- The rotating axle of a direct-drive propeller motor. It centres the rotor bell and the propeller.
- Datum: z = 0 at the motor's mounting face.
- Two ball bearings, bore 15 mm, inner rings at z 7 to 14 and 35 to 42, with a loose spacer between them.
- From below, a disc and an M6 × 12 screw clamp the inner rings toward the bell. The disc rests on the ring at z 7.
- The aluminium bell has an 18 mm bore from z 47 to 56, then a 22.2 mm recess up to its hub face at z 59.
- The propeller sits on that face. Its bore is 10 mm and its hub 14 mm thick.
- Thrust: 225 N toward the mounting face, or 155 N away from it. Drive torque goes from bell to propeller directly.
- Up to 5,150 rpm. Quantity: 32 a year.

Running true matters more than strength, since no torque passes through. I turn the shaft from 303 stainless bar, which cuts freely, and grind the bearing journal and the bell's seat together so that they share one axis.

The journal is 15.005 mm for a light press in the bearings. Above it the diameter steps to 18.04 mm, a 0.04 mm press in the bell. The step at z 42 bears on the upper inner ring and takes thrust toward the base. A 22 mm head fills the bell's recess, so a bell that pulls away pulls on solid metal and not on the press fit.

A 9.96 mm spigot, 10 mm high, centres the propeller and stops short of its top.

The lower end stops at z 7.3, 0.3 mm inside the ring's face. The disc therefore clamps the rings before it meets the shaft. The M6 thread is 13 mm deep.

The part in build123d (millimetres):

```python
"""Motor shaft."""

from build123d import *

ON_BASE = (Align.CENTER, Align.CENTER, Align.MIN)
UP = (0, 0, 1)
BEARING_BORE = 15
BEARING_W = 7
BEARING_Z = (7, 35)
JOURNAL_D = BEARING_BORE + 0.005
JOURNAL_TOP = BEARING_Z[1] + BEARING_W
HUB_Z = 59
SEAT_D, SEAT_PRESS, HEAD_D, HEAD_T, SPIGOT_D, SPIGOT_H = 18, 0.04, 22, 3, 10, 10
RETAINER_THREAD = 6
RETAINER_DEPTH = 13
LEAD_IN = 0.5
SPIGOT_PLAY = 0.04


def half_section(points):
    """Outline of a turned piece, from (diameter, z) pairs."""
    with BuildSketch(Plane.XZ) as section:
        Polygon(*[(d / 2, z) for d, z in points], align=None)
    return section.sketch


def drill(holes):
    """Holes as (mouth, direction, diameter, depth), in the piece that is being built."""
    for mouth, way, d, depth in holes:
        with Locations(Plane(mouth, z_dir=way)):
            Cylinder(d / 2, depth, align=ON_BASE, mode=Mode.SUBTRACT)


SHAFT_END = BEARING_Z[0] + 0.3  # short of the bearing's face, so that the retainer clamps the inner rings
SHAFT_LOWER = [(BEARING_BORE - 2 * LEAD_IN, SHAFT_END), (JOURNAL_D, SHAFT_END + LEAD_IN), (JOURNAL_D, JOURNAL_TOP), (SEAT_D - LEAD_IN, JOURNAL_TOP),
               (SEAT_D + SEAT_PRESS, JOURNAL_TOP + 2 * LEAD_IN), (SEAT_D + SEAT_PRESS, HUB_Z - HEAD_T), (HEAD_D, HUB_Z - HEAD_T)]
SHAFT_UPPER = [(HEAD_D, HUB_Z), (SPIGOT_D - SPIGOT_PLAY, HUB_Z), (SPIGOT_D - SPIGOT_PLAY, HUB_Z + SPIGOT_H - LEAD_IN), (SPIGOT_D - SPIGOT_PLAY - 2 * LEAD_IN, HUB_Z + SPIGOT_H)]
SHAFT_DRILL_DEPTH = RETAINER_DEPTH + 4

with BuildPart() as shaft:
    revolve(half_section([(0, SHAFT_END), *SHAFT_LOWER, *SHAFT_UPPER, (0, HUB_Z + SPIGOT_H)]))
    drill([((0, 0, SHAFT_END), UP, RETAINER_THREAD, RETAINER_DEPTH), ((0, 0, SHAFT_END), UP, RETAINER_THREAD - 1, SHAFT_DRILL_DEPTH)])

result = shaft.part
```
